This part carries the shaft of a 22 kg hose reel that hangs from one side of its frame, with its centre of mass at most 193 mm inboard of the frame plate's outer face. From that face, two bearings of 30 × 55 × 13 mm with a 16 mm spacer between them fill the length from 30 mm inboard to 12 mm outboard, and the shaft's 70 mm flange ends 34 mm inboard; the plate is 6 mm thick, with a 72.3 mm hole and four M6 threads on a 90 mm circle. A switch box's flat back, with a 49 mm hole and four M5 screws on an 80 mm circle, closes the outboard end; kerbs treble the load, and the yearly need is 100.

The overhung reel loads the inner bearing most: 216 N × 198.5 / 29 = 1.5 kN, or 4.4 kN on a kerb. Spread over a 55 × 13 mm seat that is 6 MPa, which aluminium carries easily. The housing is turned from a 6061 billet.

Both bearings sit in one straight bore, cut in one pass, so they are in line. Only 4 mm lie between the inner bearing and the shaft's flange. The lip that stops the bearing is therefore 3 mm thick and leaves 1 mm free. At the other end the box's back covers the outer ring, so no circlip is needed.

The 72 mm body centres in the plate. The 108 mm flange is 12 mm thick, which brings its face level with the bearing. Its four M6 heads sink 6.5 mm, so that the box lies flat on it.

The part in FreeCAD (millimetres):

```python
"""Bearing housing. Both seats are one bore; z = 0 is the face that the switch box closes"""

import math
import FreeCAD as App
import Part
from FreeCAD import Vector

HUB_BEARING = (30, 55, 13)  # 6006-2RS
HUB_SPACER = 16
HUB_LENGTH = 2 * HUB_BEARING[2] + HUB_SPACER
HOUSING_D, HOUSING_FLANGE, HOUSING_FLANGE_T, HOUSING_PCD, BOX_PCD = 72, 108, 12, 90, 80
HUB_SEAT = HUB_BEARING[1] - 0.01  # N7
CLEAR = {2: 2.2, 2.5: 2.8, 3: 3.4, 4: 4.5, 5: 5.5, 6: 6.6, 8: 9}
DOWN = Vector(0, 0, -1)


def ring_of(radius, count, first=0):
    angles = [math.radians(first + 360 * k / count) for k in range(count)]
    return [Vector(radius * math.cos(a), radius * math.sin(a), 0) for a in angles]


def drill(shape, spots, d, depth, counterbore=None):
    """Cuts holes down from each spot; counterbore is (diameter, depth)."""
    for spot in spots:
        shape = shape.cut(Part.makeCylinder(d / 2, depth, spot, DOWN))
        if counterbore:
            shape = shape.cut(Part.makeCylinder(counterbore[0] / 2, counterbore[1], spot, DOWN))
    return shape


seat, low = HUB_SEAT / 2, -HUB_LENGTH
origin = Vector(0, 0, 0)

body = Part.makeCylinder(HOUSING_D / 2, 3 - low, origin, DOWN)
flange = Part.makeCylinder(HOUSING_FLANGE / 2, HOUSING_FLANGE_T, origin, DOWN)
housing = body.fuse(flange).removeSplitter()
housing = housing.cut(Part.makeCylinder(24.5, 3 - low, origin, DOWN))
housing = housing.cut(Part.makeCylinder(seat, -low, origin, DOWN))

# Mouth of the bore and both rims of the flange
rims = [e for e in housing.Edges if isinstance(e.Curve, Part.Circle)
        and (abs(e.CenterOfMass.z) < 0.001 or e.Curve.Radius > HOUSING_D / 2 + 1)]
housing = housing.makeChamfer(0.5, rims)

# Outer edge of the closed end
end = [e for e in housing.Edges if isinstance(e.Curve, Part.Circle)
       and abs(e.CenterOfMass.z - (low - 3)) < 0.001 and abs(e.Curve.Radius - HOUSING_D / 2) < 0.001]
housing = housing.makeChamfer(1, end)

housing = drill(housing, ring_of(HOUSING_PCD / 2, 4, 45), CLEAR[6], HOUSING_FLANGE_T, counterbore=(11, 6.5))
housing = drill(housing, ring_of(BOX_PCD / 2, 4), 5, HOUSING_FLANGE_T)  # M5

result = housing
Part.show(result)
```
